Closing the lower end of a drum throne's centre tube, this piece also stops the sliding runner that folds the legs. With the tube's end face as datum, the tube is 25.4 mm outside and 21 mm inside; the runner's nylon liner, 25.4 mm in bore and 30.4 mm across its foot, must come to rest level with that face, and inside the tube a 20.9 mm guide disc comes down to 11 mm above it, with a 17 mm washer below the disc reaching 8 mm and a screw head reaching 4.7 mm. The floor is 38 mm below the datum, the runner lands only by its own weight and a push of the hand, and 5,000 are needed a year.

A small round part with a press fit is quickest turned from bar, here free-cutting steel, then chromed with the fit masked.

The plug is 21.04 mm, 0.04 mm over the tube's bore, and has a 0.6 mm chamfer to start it. It is 10 mm long, which leaves 1 mm under the guide disc at its lowest. An 18 mm bore clears the 17 mm washer and the screw head. It runs 14 mm deep and leaves a 4 mm floor.

The rim is 28 mm across, so it stands 1.3 mm proud of the tube all round, enough to catch the liner's foot. It is 8 mm high, which keeps it 30 mm off the stage, and its lower edge is rounded to 4 mm.

The model, in FreeCAD:

```python
"""End cap."""

import FreeCAD as App
import Part
from FreeCAD import Vector

TUBE_BORE = 21
PRESS = 0.04
CAP_D, CAP_H, CAP_R = 28, 8, 4
CAP_PLUG, CAP_BORE, CAP_DEEP = 10, 18, 14

head = Part.makeCylinder(CAP_D / 2, CAP_H, Vector(0, 0, -CAP_H))
bottom_edges = [e for e in head.Edges if e.BoundBox.ZMax < -CAP_H / 2]
head = head.makeFillet(CAP_R, bottom_edges)

plug = Part.makeCylinder((TUBE_BORE + PRESS) / 2, CAP_PLUG)
top_edges = [e for e in plug.Edges if e.BoundBox.ZMin > CAP_PLUG / 2]
plug = plug.makeChamfer(0.6, top_edges)

bore = Part.makeCylinder(CAP_BORE / 2, CAP_DEEP, Vector(0, 0, CAP_PLUG - CAP_DEEP))

cap = head.fuse(plug).cut(bore).removeSplitter()

result = cap
Part.show(result)
```
